The seat of a miniature flux valve meets a flat rubber disc and shuts off the liquid. Its datum is the end face of the steel holder that carries it.

- The holder has a pocket Ø1.35 mm and 0.9 mm deep, with a 0.5 mm outlet bore in its floor. The seat must stay in it and seal without adhesive.
- The rubber is exposed over Ø1.2 mm. A metal lip round it stands 0.1 mm ahead of the rubber and must never touch the holder.
- The spring closes with 0.21 N and sinks the seat 0.01 mm into the rubber; at 8 bar it sinks up to 0.03 mm.
- Pressure acts on the whole area inside the sealing line. Spring and pressure together must stay under 0.6 N at 8 bar.
- Clear lift is 0.06 mm, or 0.04 mm when hot. The opening must stay at least three times the area of a 0.15 mm orifice downstream.
- Isopropanol with weak acids, up to 80 °C at the rubber.
- 3,000 a year.

Closing force sets the sealing diameter. A land Ø0.7 mm outside gives 0.31 N at 8 bar, 0.52 N with the spring. At Ø1.0 mm the pressure alone would give 0.63 N.

The bore is 0.5 mm, matching the holder. At the worst lift of 0.04 mm the opening round it is 0.063 mm², 3.6 times the orifice. The land between is 0.1 mm wide.

It stands 0.25 mm proud of the holder. With 0.1 mm of lip and 0.03 mm of sinking, 0.12 mm of clearance remains. Behind the land a cone widens to 1 mm, inside the lip's 1.2 mm mouth.

PEEK resists the liquid and is resilient enough to press in. The Ø1.365 mm body is 0.015 mm tight in its pocket, with a 0.1 mm chamfer to start it. A flat shoulder outside the cone takes a hollow punch, so nothing touches the land. Land, bore and outside are turned in one chucking, which keeps them concentric and square.

The part in FreeCAD (millimetres):

```python
"""Seat. The narrow land at z = 0 faces the seal; a hollow punch presses on the flat shoulder round its cone.

The holder's end face, the datum, is at z = 0.25; its pocket runs from there toward +z.
"""

import FreeCAD as App
import Part
from FreeCAD import Vector

LEAD_IN = 0.1
SEAT_POCKET, SEAT_SUNK, SEAT_PRESS = 1.35, 0.9, 0.015  # 1% tight
SEAT_BORE, LAND_D, SEAT_CONE_D, SEAT_PROUD = 0.5, 0.7, 1, 0.25
SEAT_D = SEAT_POCKET + SEAT_PRESS
SEAT_TOP = SEAT_PROUD + SEAT_SUNK

seat = Part.makeCone(LAND_D / 2, SEAT_CONE_D / 2, SEAT_PROUD)
seat = seat.fuse(Part.makeCylinder(SEAT_D / 2, SEAT_SUNK, Vector(0, 0, SEAT_PROUD))).removeSplitter()
top_rim = [e for e in seat.Edges if abs(e.CenterOfMass.z - SEAT_TOP) < 1e-4]
seat = seat.makeChamfer(LEAD_IN, top_rim)
seat = seat.cut(Part.makeCylinder(SEAT_BORE / 2, SEAT_TOP + 2, Vector(0, 0, -1)))

result = seat
Part.show(result)
```
